Closes the back of a control box on a welding carriage and fixes the box to a square column. Datum: middle of the box's open back; y across, z up, in mm.

- Box: 100 × 56, open over |y| 42.8, with M3 threads at y ±46.5, z −18 and 21.
- Column: behind the lid, |y| 25, wall 3, with M3 threads at y ±9, z −18 and 14.
- Wires pass from box to column at y 17.7 and −17, z 10, in grommets for 8 mm holes. These clip through lid and wall together and grip 6.
- A panel fuse holder, M12 × 1, must open from behind with the box closed. Its flange is 15 across, its nut 14 across flats.
- A tug on the box's cable: 40 N.
- Spatter and dust; 400 a year.

The grommets settle the thickness: a grip of 6 less the column's 3 leaves 3 mm. That is also stiff enough for a 40 N tug. A flat plate of 5052 with only round holes suits the laser, and black anodising matches the box.

The lid goes on the column first, with four screws from inside. The box then closes onto it with four screws from behind, which stay within reach because they stand outside the column.

The fuse holder has to fit between the column's edge and the box's end wall. At y 34.5 its flange clears the column by 2, and its nut just stays inside the opening. Height z −2 keeps it between the screws. Screw holes are 3.4, and the fuse's hole is 12.2.

The part in FreeCAD (millimetres):

```python
"""Box lid, drawn flat: x is the brief's y, y is its z, and z runs from the box's open back toward the column."""

import FreeCAD as App
import Part
from FreeCAD import Vector

CLEAR = {3: 3.4, 4: 4.5, 5: 5.5, 6: 6.6, 8: 8.5}  # clearance drills
COLUMN_H = 163
POT_RISE = 145
HARNESS_HOLE = 8
WIRE_YS = (17.7, -17)  # holes from the box into the column
BOX_L = 100
BOX_H = 56
LID_T = 3
BOX_RISE = COLUMN_H - BOX_H / 2
LID_SCREWS = [(y, z) for y in (-46.5, 46.5) for z in (-18, 21)]  # y, z of the box's threads
LID_MOUNTS = [(y, z) for y in (-9, 9) for z in (-18, 14)]
FUSE_SPOT, FUSE_THREAD = (34.5, -2), 12  # y, z in the lid, beside the column
LID_HOLES = [*[(y, z, CLEAR[3]) for y, z in LID_SCREWS + LID_MOUNTS], *[(y, POT_RISE - BOX_RISE, HARNESS_HOLE) for y in WIRE_YS], (*FUSE_SPOT, FUSE_THREAD + 0.2)]

lid = Part.makeBox(BOX_L, BOX_H, LID_T, Vector(-BOX_L / 2, -BOX_H / 2, 0))
lid = lid.makeFillet(1, [e for e in lid.Edges if e.BoundBox.ZLength > LID_T / 2])
lid = lid.cut([Part.makeCylinder(d / 2, LID_T + 2, Vector(y, z, -1)) for y, z, d in LID_HOLES])

result = lid
Part.show(result)
```
